This gear passes a servo motor's motion along a robot's wrist, in trains of two or three. Measured between axes, it meshes with its own kind at 103.5 mm, with a 34-tooth pinion at 77.25 and with a 56-tooth wheel at 93.75. All are module 1.5 spur gears, 14 mm wide, standing 2 to 16 mm above the casting's face.

It turns on a 6203 bearing, 40 mm outside, which stands from 4 to 16 mm above that face and is held by its inner ring. Tooth force is up to 360 N, in both directions, at up to 2,740 rpm, in grease. The cover leaves a space 118 mm across. We harden gears but can't grind their teeth. Five per robot: 7,500 yearly.

The centre distances and the module leave one answer for the teeth: 103.5 / 1.5 = 69. The tips then measure 106.5 mm, well inside the cover.

Bending is mild. With a form factor near 0.43, 360 / (14 × 1.5 × 0.43) gives about 40 MPa. Each tooth is loaded on both flanks in every turn, so it bends both ways. That costs about 30% of its fatigue strength, but case-hardened teeth still bear some 300 MPa. What counts is wear, at up to 2,740 rpm. So it is 16MnCr5, turned, hobbed and case-hardened.

Hardening moves the teeth a little and they stay as hobbed. I therefore thin each by 0.05 module, 0.075 mm, which gives a pair 0.15 mm of play.

The body is a plain disc. Its bearing seat is ground after hardening to 39.985 mm for a light press. A lip with a 36 mm bore, 2 mm high, closes the lower end, so the bearing is pressed in against a stop and the gear can't slide up toward the cover.

The part in FreeCAD (millimetres):

```python
"""Idler."""

import FreeCAD as App
import Part
from FreeCAD import Vector
from math import acos, cos, degrees, pi, radians, sin, tan

RING_PRESS = 0.015
MODULE, TEETH, WIDTH = 1.5, 69, 14
TIP = MODULE * (TEETH + 2) / 2
GEAR_GAP = 2
B6203 = (17, 40, 12)
EDGE = 0.5


def polar(r, angle):
    return Vector(r * cos(radians(angle)), r * sin(radians(angle)), 0)


BACKLASH = 0.05  # of the module, off each tooth: the flanks stay as hobbed, and a pair keeps some play after the quench has moved it


def flank(module, teeth):
    """Radius and half angle of a 20 degree involute tooth at three places on its working flank, from root to tip."""
    pitch_r = module * teeth / 2
    base, root, tip = pitch_r * cos(radians(20)), pitch_r - 1.25 * module, pitch_r + module
    involute = lambda r: tan(acos(base / r)) - acos(base / r)
    half = lambda r: degrees((pi / 2 - BACKLASH) / teeth + involute(pitch_r) - involute(r))
    return [(r, half(r)) for r in (root, (root + tip) / 2, tip)]


def toothed():
    curve = flank(MODULE, TEETH)
    root, root_half = curve[0]
    step = 360 / TEETH
    edges = []
    for k in range(TEETH):
        middle = k * step
        rising = [polar(r, middle - a) for r, a in curve]
        falling = [polar(r, middle + a) for r, a in reversed(curve)]
        peak = polar(TIP + 1, middle)  # beyond the blank, which gives the tooth its tip
        edges += [
            Part.Arc(*rising).toShape(),
            Part.LineSegment(rising[-1], peak).toShape(),
            Part.LineSegment(peak, falling[0]).toShape(),
            Part.Arc(*falling).toShape(),
            Part.LineSegment(falling[-1], polar(root, middle + step - root_half)).toShape(),
        ]
    return Part.Wire(edges)


# The section of the blank, with the end edges chamfered
bottom, top = GEAR_GAP, GEAR_GAP + WIDTH
lip_r, seat_r = (B6203[1] - 4) / 2, (B6203[1] - RING_PRESS) / 2
profile = [
    (TIP - EDGE, bottom),
    (TIP, bottom + EDGE),
    (TIP, top - EDGE),
    (TIP - EDGE, top),
    (seat_r + EDGE, top),
    (seat_r, top - EDGE),
    (seat_r, 4),
    (lip_r, 4),
    (lip_r, bottom + EDGE),
    (lip_r + EDGE, bottom),
]

# Drawn on the -x side, so that the seam falls in a gap between two teeth
points = [Vector(-r, 0, z) for r, z in profile]
section = Part.Face(Part.makePolygon(points + points[:1]))
blank = section.revolve(Vector(0, 0, 0), Vector(0, 0, 1), 360)

teeth = Part.Face(toothed()).extrude(Vector(0, 0, WIDTH + 2))
teeth.translate(Vector(0, 0, GEAR_GAP - 1))

result = blank.common(teeth)
Part.show(result)
```
